- Holds the two bearings of a vertical hollow spindle and passes its thrust, 13.2 kN downward, into an aluminium gear case.
- Datum: spindle axis and upper face of the case's floor. The floor is 8 thick with a 68 H7 bore; four M4 screws come up through it on a 77 circle.
- Thrust bearing 51106 (30 x 47 x 11): lower face 17 below the datum.
- Taper bearing 32006 (30 x 55 x 17, cup 13 high): cup's upper face 26 below. It centres the spindle; its cage stands out past both ends of the cup.
- Spindle: 30 journal; 50 head from 6 below upward. A gear hub, 58 across, turns from 2 above the datum upward, and the gear's face from 8 above.
- A cover 68 across closes the bottom, 43.5 below, with four M3 screws on a 61.5 circle.
- Grease inside. Yearly need: 300.

The thrust bearing pushes down on an inner web, and the housing hangs by a flange on the case's floor. The web is 6 thick with a 33 bore, which clears the journal. Taken as a cantilever from the 49 bore below it, with the balls' track at 38.5, it sees 13,240 / (π × 49) × 5.25 × 6 / 6² = 75 MPa. C45 carries that in little space.

Only one bearing may centre the spindle. The taper cup is pressed into a 54.97 seat; the thrust bearing gets 48, half a millimetre free all round. Spaces of 3 above and 4.5 below the cup clear its cage. Higher up, a 60 bore clears the spindle's head and the gear's hub.

Everything is round, so it is turned from bar. The 67.97 outside register and the cup's seat are cut in one chucking, which keeps the gear on its centre. The flange is 85 x 5, 3 short of the gear's face. Blackening is enough in grease.

The part in FreeCAD (millimetres):

```python
"""Bearing housing, upright on the spindle's axis. z = 0 is its lower face, 43.5 below the upper face of the case's floor; the constants in _Z are heights above the bench."""

import math
import FreeCAD as App
import Part
from FreeCAD import Vector

TAP_DEPTH = {3: 6.5, 4: 8, 5: 9, 6: 9, 8: 18}  # of blind threads
EDGE = 0.5
SLIP = 0.03  # play of a spigot in its H7 seat
FOOT_H = 12
CABINET_H = 150
BASE_Z = FOOT_H + CABINET_H
NUT_FLANGE_T = 10
WHEEL_T = 12
WHEEL_WEB = 4
WHEEL_HUB_D = 58
WHEEL_Z = BASE_Z - 2 - WHEEL_T
NUT_Z = WHEEL_Z + WHEEL_T - WHEEL_WEB - NUT_FLANGE_T
SPINDLE_HEAD_T = 12
THRUST_D = 47
THRUST_H = 11
TAPER_D = 55
TAPER_CUP_H = 13
WEB_T, CAGE_ROOM, CAGE_ROOM_BELOW = 6, 3, 4.5  # between the bearings; free for the cage over and under the cup
THRUST_Z = NUT_Z - SPINDLE_HEAD_T - THRUST_H
TAPER_Z = THRUST_Z - WEB_T - CAGE_ROOM
CASE_H = 30
CASE_FLOOR = 8
CASE_Z = BASE_Z - CASE_H
HOUSING_D, HOUSING_FLANGE_D, HOUSING_FLANGE_T, HOUSING_PCD = 68, 85, 5, 77
HOUSING_Z = TAPER_Z - TAPER_CUP_H - CAGE_ROOM_BELOW
HOUSING_H = CASE_Z + CASE_FLOOR + HOUSING_FLANGE_T - HOUSING_Z
CUP_SEAT_D, CUP_SEAT_H, CAGE_ROOM_D = TAPER_D - 0.03, TAPER_Z - HOUSING_Z, 49  # N7
THRUST_SEAT_D, THRUST_SEAT_H, WEB_BORE = THRUST_D + 1, THRUST_Z - HOUSING_Z, 33
HUB_ROOM_D, HUB_ROOM_H = WHEEL_HUB_D + 2, THRUST_SEAT_H + THRUST_H - 2
COVER_PCD = 61.5


def ring_of(pcd, start=0):
    """Four places on a bolt circle."""
    return [(pcd / 2 * math.cos(math.radians(start + 90 * k)), pcd / 2 * math.sin(math.radians(start + 90 * k))) for k in range(4)]


# half section as (radius, z): up the outside, down the bores
section = [
    (CUP_SEAT_D / 2 + EDGE, 0),
    ((HOUSING_D - SLIP) / 2 - EDGE, 0),
    ((HOUSING_D - SLIP) / 2, EDGE),
    ((HOUSING_D - SLIP) / 2, HOUSING_H - HOUSING_FLANGE_T),
    (HOUSING_FLANGE_D / 2, HOUSING_H - HOUSING_FLANGE_T),
    (HOUSING_FLANGE_D / 2, HOUSING_H - EDGE),
    (HOUSING_FLANGE_D / 2 - EDGE, HOUSING_H),
    (HUB_ROOM_D / 2 + EDGE, HOUSING_H),
    (HUB_ROOM_D / 2, HOUSING_H - EDGE),
    (HUB_ROOM_D / 2, HUB_ROOM_H),
    (THRUST_SEAT_D / 2 + EDGE, HUB_ROOM_H),
    (THRUST_SEAT_D / 2, HUB_ROOM_H - EDGE),
    (THRUST_SEAT_D / 2, THRUST_SEAT_H),
    (WEB_BORE / 2, THRUST_SEAT_H),
    (WEB_BORE / 2, CUP_SEAT_H + CAGE_ROOM),
    (CAGE_ROOM_D / 2, CUP_SEAT_H + CAGE_ROOM),
    (CAGE_ROOM_D / 2, CUP_SEAT_H),
    (CUP_SEAT_D / 2, CUP_SEAT_H),
    (CUP_SEAT_D / 2, EDGE),
]
points = [Vector(r, 0, z) for r, z in section]
profile = Part.Face(Part.makePolygon(points + points[:1]))
housing = profile.revolve(Vector(0, 0, 0), Vector(0, 0, 1), 360)

holes = [Part.makeCylinder(4 / 2, HOUSING_H + 2, Vector(x, y, -1)) for x, y in ring_of(HOUSING_PCD, 45)]
holes += [Part.makeCylinder(3 / 2, TAP_DEPTH[3] + 1, Vector(x, y, -1)) for x, y in ring_of(COVER_PCD, 45)]

result = housing.cut(holes)
Part.show(result)
```
